The front of a painted steel cabinet door needs a black facing that gives lamps, button and lock one clean background. It lives indoors at 5 to 40 °C and gets wiped and touched.

The door face is 197 wide and 267 high, and its edges round off over the outer 1.8 mm. From the centre of the door, seen from the front, x right and y up, the door has these holes:
- four lamps, 10.3 diameter, at x -52 and y 102, 74, 46 and 18
- a push button, 22.5 diameter, at (0, -68)
- a lock, 19.3 diameter with two upright flats 16.3 apart, at (65, 0)

The heads of these fittings clamp down on your part and overlap their holes. The lamps have bodies of 10 diameter and heads of 13.5, the button 22 and 28, the lock 19 (16 across its flats) and 23. The door swings in a frame with a 2.5 mm gap, so nothing may stick out past its edges. Quantity: 3,000 a year.

This is a flat facing with almost no load, so I make it from 0.25 mm black polycarbonate film, stuck to the door. The film is tough enough for wiping and thin enough for the fittings to clamp through.

The outline is 193 × 263 mm, 2 mm inside the door all round. The door's edge rounds off over 1.8 mm, so the film stays on the flat and has no lifted rim to catch a fingernail. Corners have a 2 mm radius for the same reason.

The six holes repeat the door's own shapes and places, including the lock's flats. Each fitting's head hides the cut edge, so a small error in sticking does not show. It can block a fitting, though: lamps and lock have only 0.3 mm of play in holes of the door's own sizes, and film that sits further off than that gets in their way. So the film's holes are 1 mm larger than the door's: 11.3 mm for the lamps, 23.5 mm for the button, and 20.3 mm with flats 17.3 mm apart for the lock. That adds 0.5 mm on every side, so the film can sit 0.3 + 0.5 = 0.8 mm off before it blocks a fitting. The heads still overlap the holes by 1.1 mm or more all round. A steel-rule die cuts outline and holes in one stroke, which keeps them true to each other and costs little in tooling.

CAD program (OpenSCAD, mm):

```openscad
// Overlay.

$fn = 96;

WIDTH = 250;
HEIGHT = 320;
UNDERSIDE = 8;  // cabinet's underside, from the same zero as LAMP_ZS and BUTTON_Z
MID = UNDERSIDE + HEIGHT / 2;
FRAME = 24;
OPEN_X = WIDTH / 2 - FRAME;
OPEN_Z = HEIGHT / 2 - FRAME;
FILM = 0.25;
HOLE_EASE = 1;  // the film's holes are larger than the door's, so that film stuck a little off blocks no fitting
DOOR_GAP = 2.5;
DOOR_X = OPEN_X - DOOR_GAP;
DOOR_Z = OPEN_Z - DOOR_GAP;
LAMP_X = -52;
LAMP_ZS = [for (i = [0:3]) 270 - 28 * i];
LAMP_HOLE = 10.3 + HOLE_EASE;
BUTTON_Z = 100;
BUTTON_HOLE = 22.5 + HOLE_EASE;
LOCK_X = 65;
LOCK_HOLE = 19.3 + HOLE_EASE;
LOCK_FLATS = 16.3 + HOLE_EASE;

module rounded_rectangle(width, height, r) {
    offset(r = r)
        square([width - 2 * r, height - 2 * r], center = true);
}

module film_holes() {
    for (z = LAMP_ZS)
        translate([LAMP_X, z - MID])
            circle(d = LAMP_HOLE);
    translate([0, BUTTON_Z - MID])
        circle(d = BUTTON_HOLE);
    translate([LOCK_X, 0])
        intersection() {
            circle(d = LOCK_HOLE);
            square([LOCK_FLATS, LOCK_HOLE], center = true);
        }
}

linear_extrude(height = FILM)
    difference() {
        rounded_rectangle(2 * (DOOR_X - 2), 2 * (DOOR_Z - 2), 2);
        film_holes();
    }
```
